The last gear of a robot's shoulder gearbox turns a link directly. One wheel drives the lower arm, an identical one a crank. Distances run along the axis from the face that meets the link.

- Torque: 485 N m rated, 800 N m peak, reversing.
- Mating pinion: 13 teeth, module 1.5, 25°, profile shift +0.3, at 105 mm centres, from 43 to 78 mm. Ratio 127:13.
- Tapered bearings: 70 × 100 × 20 from 23 to 43 mm, 55 × 80 × 17 from 101 to 118 mm.
- Seal lips: 70 mm shaft at 13 to 21 mm, 50 mm shaft at 120 to 128 mm.
- Lower arm: recess 68 mm wide and 3.2 mm deep; eight M8 screws and one 8 mm pin, 40° apart on a 54 mm circle.
- Crank: plug 38 mm wide and 3.2 mm long, the same pin, and a central M16 bolt whose 43.8 mm washer sits at 43 mm.
- Between the wheel's face and either link: a diamond-coated friction shim, 39 mm inside, 67 mm outside and 0.2 mm thick, friction 0.5. The torque passes through it.
- Runs in oil. 1,000 a year.

Gear and shaft are one piece, so no joint between them has to carry 800 N m. At peak the teeth take 800 / 0.095 = 8.4 kN, which calls for case-hardened 16MnCr5 with ground flanks.

The gear is 193 mm across on a shaft of 50 to 70 mm. Cut from bar, it would start at about 30 kg and end near 5.4 kg, so it is drop forged. The forging dies also form an 11 mm recess in each face. That leaves a 10 mm web under a rim 32 mm wide.

The shaft steps down from the gear both ways, so each bearing goes on from its own end and stops at a shoulder. A 68 mm spigot centres the lower arm. The bore is 38 mm at the link end, where it takes the crank's plug, and 44 mm beyond. The step between them, 43 mm in, is the seat for the bolt's washer. Threads and pin hole lie in the ring between bore and spigot.

The model, in build123d:

```python
"""Output wheel. Stations run along z from the middle plane of the robot's arm; the face that meets the link is at 57."""

import math
from collections import namedtuple
from build123d import *

EDGE = 0.5
SNUG = 0.01
SLIP = 0.04
PITCHES = {3: 0.5, 4: 0.7, 5: 0.8, 6: 1, 8: 1.25, 10: 1.5, 12: 1.75, 16: 2}
Gear = namedtuple("Gear", "module teeth shift z0 z1 thinned angle", defaults=(0.005, 20))
OUTPUT_WHEEL = Gear(1.5, 127, -0.3, 102, 134, angle=25)


def tip(gear):
    return gear.module * (gear.teeth + 2 + 2 * gear.shift)


def rim(gear):
    return tip(gear), gear.z0, gear.z1


def polar(r, angle, about=(0, 0)):
    return about[0] + r * math.cos(math.radians(angle)), about[1] + r * math.sin(math.radians(angle))


def ring(r, angles, about=(0, 0)):
    return [polar(r, a, about) for a in angles]


SHAFT_END = 57
SEAT_MOUTH = 100
OUTER_SEAT = 158
CAP_SEAT = 175
OUTPUT_SCREWS, OUTPUT_DOWELS = ring(27, range(40, 360, 40)), ring(27, [0])
SPIGOT_D, END_BORE, WHEEL_BORE = 68, 38, 44
Round = namedtuple("Round", "outer bore edge", defaults=((), EDGE))
OUTPUT_SHAFT = Round([(SPIGOT_D - SLIP, SHAFT_END, 62), (70 + SNUG, 62, SEAT_MOUTH), (80, SEAT_MOUTH, OUTPUT_WHEEL.z0), rim(OUTPUT_WHEEL), (61, OUTPUT_WHEEL.z1, OUTER_SEAT), (55 + SNUG, OUTER_SEAT, CAP_SEAT), (50, CAP_SEAT, 186)], [(END_BORE, SHAFT_END, SEAT_MOUTH), (WHEEL_BORE, SEAT_MOUTH, 186)])
WEB_RECESS = [(43, -2, 0), (47, 11, 5), (81, 11, 5), (85, -2, 0)]  # radius, depth, corner; forged into both faces
Z = Vector(0, 0, 1)


def spot(place, *xyz):
    return (place * Pos(*xyz)).position


def way(place, direction=Z):
    return spot(place, *direction) - place.position


FLAT = Location()
Cut = namedtuple("Cut", "kind at out d depth pitch")


def holes(kind, place, points, d, mouth, floor, pitch=None):
    """Holes along the z of a frame, from station mouth to station floor. kind: drill, tap, ream, bore (a fit with a lead-in), deep bore (a fit at the floor of another) or pocket."""
    out = way(place) * (1 if mouth > floor else -1)
    return [Cut(kind, spot(place, x, y, mouth), out, d, abs(mouth - floor), pitch or PITCHES.get(d)) for x, y in points]


def pilot(cut):
    """Diameter and full depth of the twist drill that starts a hole."""
    return {"tap": lambda: (round(cut.d - cut.pitch + 0.01, 1), cut.depth + 2.5 * cut.pitch), "ream": lambda: (round(cut.d) - (0.2 if cut.d <= 13 else 0.5), cut.depth + 1.5), "drill": lambda: (cut.d, cut.depth + 0.5)}[cut.kind]()


def spun(points, radius=0):
    """A solid of revolution about z from points (radius, z) or (radius, z, corner); radius rounds all corners but the first two and last two."""
    corners = [(*p, radius * (2 <= k < len(points) - 2))[:3] for k, p in enumerate(points) if p != points[k - 1]]
    with BuildPart() as part:
        revolve(Plane.XZ * rounded(corners), Axis.Z)
    return part.part


def hole_solid(cut):
    r, depth = cut.d / 2, cut.depth
    side = [(r + EDGE, 0), (r, -EDGE), (r, -depth)] if cut.kind == "bore" else [(r, 0), (r, -depth)]
    if cut.kind in ("bore", "deep bore", "pocket"):
        side.append((0, -depth))
    else:
        d, deep = pilot(cut)
        side = (side[:1] if cut.kind == "drill" else side + [(d / 2, -depth)]) + [(d / 2, -deep), (0, -deep - 0.3 * d)]
    return Plane(cut.at, z_dir=cut.out).location * spun([(0, 0), *side])


def machine(cuts):
    """Cuts the holes into the piece that is being built."""
    for kind in ("pocket", "bore", "deep bore", "drill", "ream", "tap"):
        if tools := [hole_solid(c) for c in cuts if c.kind == kind]:
            add(tools, mode=Mode.SUBTRACT)


def rounded(corners):
    """A polygon of corners (x, y, radius), listed anticlockwise."""
    with BuildSketch() as sketch:
        Polygon(*[c[:2] for c in corners], align=None)
        for x, y, radius in corners:
            if radius:
                fillet(sketch.vertices().sort_by_distance((x, y, 0))[0], radius)
    return sketch.face()


def contour(steps, edge, inside=False):
    """(radius, z) along a row of diameters, with a chamfer on each outside corner."""
    sign, points = -1 if inside else 1, []
    for k, (d, z0, z1) in enumerate(steps):
        before, after = (sign * (d - steps[j][0]) / 2 if 0 <= j < len(steps) else math.inf for j in (k - 1, k + 1))
        points += [(d / 2 - sign * edge, z0), (d / 2, z0 + edge)] if before > edge else [(d / 2, z0)]
        points += [(d / 2, z1 - edge), (d / 2 - sign * edge, z1)] if after > edge else [(d / 2, z1)]
    return points


def bore_contour(shape):
    start, end = shape.outer[0][1], shape.outer[-1][2]
    if not shape.bore:
        return [(0, start), (0, end)]
    points = contour(shape.bore, shape.edge, inside=True)
    d, floor, _ = shape.bore[0]
    return points if floor == start else [(0, start), (0, floor), (d / 2, floor), *points[2:]]


def turned(shape):
    return spun(contour(shape.outer, shape.edge) + bore_contour(shape)[::-1])


def tooth_gaps(gear):
    """What the hob takes out of a blank: involute gaps, with a tooth on +x."""
    m, n, alpha = gear.module, gear.teeth, math.radians(gear.angle)
    base, top, root = m * n / 2 * math.cos(alpha), tip(gear) / 2 + 0.05 * m, tip(gear) / 2 - 2.25 * m

    def half(r):
        roll = math.acos(min(1, base / r))
        return math.degrees((math.pi / 2 + 2 * gear.shift * math.tan(alpha) - gear.thinned / m) / n + math.tan(alpha) - alpha - math.tan(roll) + roll)

    start = max(root, base)
    radii, flanks = (start, (start + top) / 2, top), []
    for k in range(n):
        a = 360 * k / n
        for side in (-1, 1):
            flanks.append(Edge.make_three_point_arc(*[polar(r, a + side * half(r)) for r in radii]))
            if start > root:
                flanks.append(Edge.make_line(*[polar(r, a + side * half(r)) for r in (root, start)]))
        flanks.append(Edge.make_line(*ring(top, (a - half(top), a + half(top)))))
        flanks.append(Edge.make_line(*ring(root, (a + half(root), a + 360 / n - half(root)))))
    return Solid.extrude(Pos(0, 0, gear.z0) * Face(Wire.make_circle(top + 1), [Wire(flanks)]), Z * (gear.z1 - gear.z0))


OUTPUT_CUTS = [*holes("tap", FLAT, OUTPUT_SCREWS, 8, SHAFT_END, SHAFT_END + 20), *holes("ream", FLAT, OUTPUT_DOWELS, 8, SHAFT_END, SHAFT_END + 11)]


def web_faces(recess):
    return [[(r, face + side * depth, corner) for r, depth, corner in recess] for face, side in ((OUTPUT_WHEEL.z0, 1), (OUTPUT_WHEEL.z1, -1))]


shape = OUTPUT_SHAFT
recess = WEB_RECESS
cuts = OUTPUT_CUTS

with BuildPart() as part:
    add(turned(shape))
    add([spun(face) for face in web_faces(recess)], mode=Mode.SUBTRACT)
    machine(cuts)
    add(tooth_gaps(OUTPUT_WHEEL), mode=Mode.SUBTRACT)

result = part.part
```
